- Holds an upward-looking code camera under the middle of a lifting platform.
- Datum: platform underside, on the camera's axis. The platform is 10 mm thick, with a 62 mm hole on the axis and M5 threads at x = ±48 mm.
- Camera: 160 g, 60 mm from back to front. Body 40 x 30 mm; ring light 56 mm in diameter over the front 14 mm. Two M4 threads in its back at x = ±14 mm.
- A glass window lies 15 mm above the datum, on a lip whose underside is at 14 mm. The ring light should come close without touching.
- The camera's cable leaves sideways, at right angles to x.
- Moves with the platform: 60 mm in 3 s. Dry, indoors.
- 400 a year.

The window fixes the height. With 2 mm of air under the glass and 1 mm under its lip, the camera's front stands 13 mm above the platform's underside and its back 47 mm below. The bracket is therefore a hat 47 mm deep, hung by its feet.

At 160 g the load is trivial, so 2 mm DC01 sheet is stiff enough. The blank is a strip 30 mm wide, laser-cut with its holes and bent four times at 2 mm inside radius. The strip leaves both sides open for the cable.

Inside, the legs are 62 mm apart, in line with the platform's hole. The 56 mm ring light passes between them with 3 mm on each side, so the camera goes in from above.

The crown has two 4.5 mm holes at ±14 mm. The feet have 24 mm flats with 5.5 mm holes at ±48 mm, clear of the bends. Zinc plating protects the cut edges.

The model, in build123d:

```python
"""Shelf camera bracket. The origin is on the camera's axis, at the underside of the crown; y points up, and the platform's underside lies at y = 49."""

from build123d import *

X = Vector(1, 0, 0)
Y = Vector(0, 1, 0)
SIDES = (1, -1)  # toward +x, then toward -x
CLEAR = {3: 3.4, 4: 4.5, 5: 5.5, 6: 6.6, 8: 9, 10: 11}  # ISO 273 clearance holes
SHEET_T = 2
CAMERA_HOLE = 62
CAMERA_SCREW_X = 14
CAMERA_FOOT_X = 48
SHELF_CAMERA_DEPTH = 47


def track(strip, thick, rise):
    """The right half of the line that runs rise above a bent strip's underside."""
    middle, legs = strip
    p, way, edges = Vector(0, rise), X, []
    for angle, radius, flat in [(0, 0, middle / 2), *legs]:
        if angle:
            centre = p + way.rotate(Axis.Z, 90) * (radius + thick - rise if angle > 0 else -radius - rise)
            half, end = (centre + (p - centre).rotate(Axis.Z, a) for a in (angle / 2, angle))
            edges.append(Edge.make_three_point_arc(p, half, end))
            p, way = end, way.rotate(Axis.Z, angle)
        if flat:
            edges.append(Edge.make_line(p, p + way * flat))
            p += way * flat
    return edges


def band(strip, thick, low=0.0, high=None):
    """A bent strip seen edge on, or the band between two lines that run beside it."""
    a, b = (track(strip, thick, rise) for rise in (low, thick if high is None else high))
    half = [*a, *b, Edge.make_line(a[-1] @ 1, b[-1] @ 1)]
    face = Face(Wire(half + [e.mirror(Plane.YZ) for e in half]))
    return face if face.normal_at().Z > 0 else -face


def hat(span, depth, foot):
    """A strip bent to a hat: its inside span and depth, and the flat of each foot."""
    return span - 2 * SHEET_T, [(90, SHEET_T, depth - 3 * SHEET_T), (-90, SHEET_T, foot)]


def facing(point, way, x_way=None):
    return Plane(point, x_dir=x_way, z_dir=way).location


SHELF_CAMERA_HAT = hat(CAMERA_HOLE, SHELF_CAMERA_DEPTH, 24)
CAMERA_HAT_W = 30
strip = SHELF_CAMERA_HAT
width = CAMERA_HAT_W
holes = [(s * x, 0, size) for s in SIDES for x, size in ((CAMERA_SCREW_X, 4), (CAMERA_FOOT_X, 5))]

with BuildPart() as p:
    extrude(band(strip, SHEET_T), amount=width / 2, both=True)
    for x, z, size in holes:
        with Locations(facing((x, 0, z), Y)):
            Hole(CLEAR[size] / 2)

result = p.part
```
